- Job: closes the tail of a small drone's hull and holds the battery in. It is opened by hand, without tools, at every battery change.
- Datum: the hinge axis, across the hull, on the centre plane.
- Hinge: two hull lugs, each from 8.3 to 12 mm off centre, hold a 1.5 mm pin.
- Hull end face: 2.6 to 3.2 mm forward of the axis. It is 42 mm wide at its foot (0.7 up), 69 mm at 22.7 up and 52 mm at its top (36.5 up).
- Catch: three ribs under the roof, 15.1 mm forward, with their lower edges 33.7 mm up. A finger reaches down behind them through a notch 18 mm wide, which starts 10.2 mm forward. The notch has a floor under the latch, 31.4 to 31.7 mm up, from 8.6 mm forward to the hull's end face.
- Battery: a lithium-polymer pack of soft pouch cells. Its end face stands 11.1 mm forward, from 2.7 mm up, and is pushed aft with up to 9 N by a 105 mm pack and about 15 N by the longest, 107 mm.
- A plug lies across behind the battery, from 14 mm right to 19 mm left of centre and from 13.5 to 30 mm up, and reaches 0.4 mm aft of the axis.
- Outdoors, 0 to 40 °C; 30,000 a year.

The battery pushes on the door all the time, so where it pushes matters most. Four ribs end in feet, and the plate across them touches it no more than 7.2 mm above the hinge. The latch, 33.7 mm up, then holds only 15 x 7.2 / 33.7 = 3.2 N.

Bare feet, 1 mm wide and 4 mm high, would press on the soft pouch with 15 / (4 x 1 x 4) = 0.9 MPa. Shaken in flight, they could wear through it, and a pierced cell can burn. So a plate of 16 x 4 x 1 mm, in the door's own plastic, is bonded across them. Its edges toward the battery are rounded by 0.5 mm, which leaves a flat of 15 x 3 mm and a pressure of 15 / (15 x 3) = 0.33 MPa. The plate is made apart, because moulded with the ribs it would lock the door in its tool. The battery presses it onto the feet, so the bond has little to carry.

I mould the door in PC-ABS, which is tough enough for the latch to be part of it. The latch is a tongue about 16 mm wide, 1 mm thick near its tip and some 18 mm long from root to barb. Its barb overlaps the catch by 0.9 mm, and bending it that far strains the root by about 0.6% when the catch does it, as the door shuts. A finger presses nearer the root, some 8 mm from it, and strains it by about 0.9% for the same 0.9 mm at the barb. A hard press goes further: the tongue lands on the notch's floor only when the barb is 1.5 mm down, and the root is then strained by 0.9 x 1.5 / 0.9 = 1.5%. PC-ABS takes about 1.5% again and again, so such a press leaves nothing to spare.

The cap is a 1.5 mm shell with a curved back, which leaves about 1 mm beside the plug at the tightest corner. A 4 mm knuckle fills the space between the hull's lugs, and the ribs tie it to the wall. Its 1.7 mm bore turns freely on the pin. A notch at the top gives the finger its way to the latch.

The part in build123d (millimetres):

```python
"""Battery door, in the hull's coordinates: +X is left, +Y aft and +Z up; the hinge axis lies at y = 80.6, z = -22.7."""

import math
from build123d import *

WALL = 1.5
TAIL_Y = 78
PACK = (34, 105, 24)
PACK_Y = -35.5
RIB = 1.0
DOOR_GAP, DOOR_BACK_Y, DOOR_BACK_R = 0.3, 85, 125
DOOR_PIN_D = 1.5
DOOR_PIN_Y = 80.6
DOOR_PIN_Z = -22.7
DOOR_KNUCKLE_D = 4
DOOR_LUG_X = (8.3, 12)
DOOR = [(0, -22), (21, -22), (22.6, -16.8), (25.8, -15.4), (30.6, -8), (34.6, 0), (30.8, 7.5), (26, 13.8), (0, 13.8)]
DOOR_RIBS, DOOR_RIB_Y, DOOR_RIB_Z, DOOR_FOOT_Z = (-7, -2.4, 2.4, 7), 78.5, (-20.8, -11), (-19.5, -15.5)
DOOR_TAPER = 8
FOOT_PLATE, FOOT_PLATE_R = (16, 4, 1), 0.5
LATCH_W, LATCH_T, LATCH_TAPER, LATCH_Z, LATCH_TIP_Y, LATCH_BARB = 16, 1.0, 0.5, 9.8, 62.6, 1.1
CATCH_Y = 65.5
NOTCH_W = 18


def tan(degrees):
    return math.tan(math.radians(degrees))


def symmetric(half):
    """A closed outline from its +X half."""
    return [*half, *((-x, y) for x, y in reversed(half) if x)]


def shifted(points, steps, closed=False):
    """A polyline whose sides are each moved to their left by their step."""
    pts = [Vector(*p) for p in points]
    ends = list(zip(pts, pts[1:] + pts[:1] * closed))
    steps = steps if isinstance(steps, list) else [steps] * len(ends)
    sides = [(Vector(a.Y - b.Y, b.X - a.X).normalized(), step) for (a, b), step in zip(ends, steps)]
    pairs = zip(sides[-1:] + sides, sides) if closed else zip(sides[:1] + sides, sides + sides[-1:])
    moved = []
    for p, ((m, s), (n, t)) in zip(pts, pairs):
        turn = m.cross(n).Z
        move = (m + n).normalized() * ((s + t) / 2) if abs(turn) < 0.35 else Vector(s * n.Y - t * m.Y, t * m.X - s * n.X) / turn
        moved.append((p.X + move.X, p.Y + move.Y))
    return moved


def rounded(points, reach):
    """A closed outline in XY whose corners are blended over that reach."""
    pts = [Vector(*p) for p in points]
    toward = lambda p, q: p + (q - p).normalized() * min(reach, 0.45 * (q - p).length)
    corners = [(toward(p, a), p, toward(p, b)) for a, p, b in zip(pts[-1:] + pts, pts, pts[1:] + pts[:1])]
    return Wire([e for c, d in zip(corners, corners[1:] + corners[:1]) for e in (Edge.make_bezier(*c), Edge.make_line(c[2], d[0]))])


def lofted(wires, ruled=False):
    with BuildPart() as body:
        loft([Face(w) for w in wires], ruled=ruled)
    return body.part


def pad(at, tip, root, w, l, r=0.0, draft=0.6, turn=0):
    """A rib, pad or window along Z, w by l at its tip and growing toward its root."""
    grow = abs(root - tip) * tan(draft)
    with BuildPart() as block:
        for z, more in ((tip, 0), (root, grow)):
            with BuildSketch(Plane.XY.offset(z)):
                RectangleRounded(w + 2 * more, l + 2 * more, r + more) if r else Rectangle(w + 2 * more, l + 2 * more)
        loft(ruled=True)
    return Pos(*at) * Rot(Z=turn) * block.part


def across(points, half):
    """A side outline of (y, z) drawn along X to both sides."""
    with BuildPart() as bar:
        with BuildSketch(Plane.YZ):
            add(Face(Wire.make_polygon(points)))
        extrude(amount=half, both=True)
    return bar.part


def rod(start, way, length, d):
    return Solid.make_cylinder(d / 2, length, Plane(start, z_dir=way))


PACK_END = PACK_Y + PACK[1]
AFT = Plane((0, 0, 0), x_dir=(-1, 0, 0), z_dir=(0, 1, 0))  # its Z points aft and its Y up


def door_body(wall=0.0):
    front, back = TAIL_Y + DOOR_GAP, DOOR_BACK_Y + 1
    outlines = [(shifted(symmetric(DOOR), wall + (y - front) * tan(DOOR_TAPER), closed=True), y) for y in (front - wall, back)]
    with BuildPart() as cap:
        add(lofted([AFT * Pos(Z=y) * rounded(points, 1.6) for points, y in outlines], ruled=True))
        with Locations((0, DOOR_BACK_Y - DOOR_BACK_R)):
            Cylinder(DOOR_BACK_R - wall, 60, mode=Mode.INTERSECT)
    return cap.part


def door_notches():
    """The finger notch over the latch and the gaps for the shell's lugs."""
    notches = [AFT * pad((0, LATCH_Z + LATCH_T + 5), TAIL_Y - 1, DOOR_BACK_Y + 1, NOTCH_W, 10.1, draft=0.6)]
    return notches + [AFT * pad((side * sum(DOOR_LUG_X) / 2, DOOR_PIN_Z), TAIL_Y - 1, DOOR_BACK_Y + 1, DOOR_LUG_X[1] - DOOR_LUG_X[0] + 0.4, 6.4, draft=0.6) for side in (1, -1)]


def foot_plate():
    """It spreads the pack's push over the feet; its edges toward the pack are rounded."""
    w, h, t = FOOT_PLATE
    with BuildPart() as plate:
        with BuildSketch():
            Rectangle(w, h)
        extrude(amount=t)
        fillet(plate.edges().group_by(Axis.Z)[0], FOOT_PLATE_R)
    return AFT * Pos(0, sum(DOOR_FOOT_Z) / 2, PACK_END) * plate.part


top = LATCH_Z + LATCH_T
with BuildPart() as door:
    add(door_body())
    add(door_body(WALL), mode=Mode.SUBTRACT)
    # the ribs tie the knuckle to the wall; their feet bear on the pack, through their plate, close to the hinge, which spares the latch
    add([AFT * pad((x, (z0 + z1) / 2), y, DOOR_BACK_Y - 1, RIB, z1 - z0) for x in DOOR_RIBS for y, (z0, z1) in ((DOOR_RIB_Y, DOOR_RIB_Z), (PACK_END + FOOT_PLATE[2], DOOR_FOOT_Z))])
    add(foot_plate())  # made apart, and bonded on after moulding
    add(rod((-DOOR_LUG_X[0], DOOR_PIN_Y, DOOR_PIN_Z), (1, 0, 0), 2 * DOOR_LUG_X[0], DOOR_KNUCKLE_D))
    add(door_notches(), mode=Mode.SUBTRACT)
    tongue = [(DOOR_BACK_Y - 0.8, LATCH_Z - LATCH_TAPER), (DOOR_BACK_Y - 0.8, top - 0.15), (CATCH_Y, top), (CATCH_Y, top + LATCH_BARB), (CATCH_Y - 0.5, top + LATCH_BARB), (LATCH_TIP_Y, top - 0.3), (LATCH_TIP_Y, LATCH_Z)]
    add(across(tongue, LATCH_W / 2) & AFT * pad((0, top), LATCH_TIP_Y - 1, DOOR_BACK_Y, LATCH_W - 0.6, 6, draft=1))
    add(rod((-15, DOOR_PIN_Y, DOOR_PIN_Z), (1, 0, 0), 30, DOOR_PIN_D + 0.2), mode=Mode.SUBTRACT)

result = door.part
```
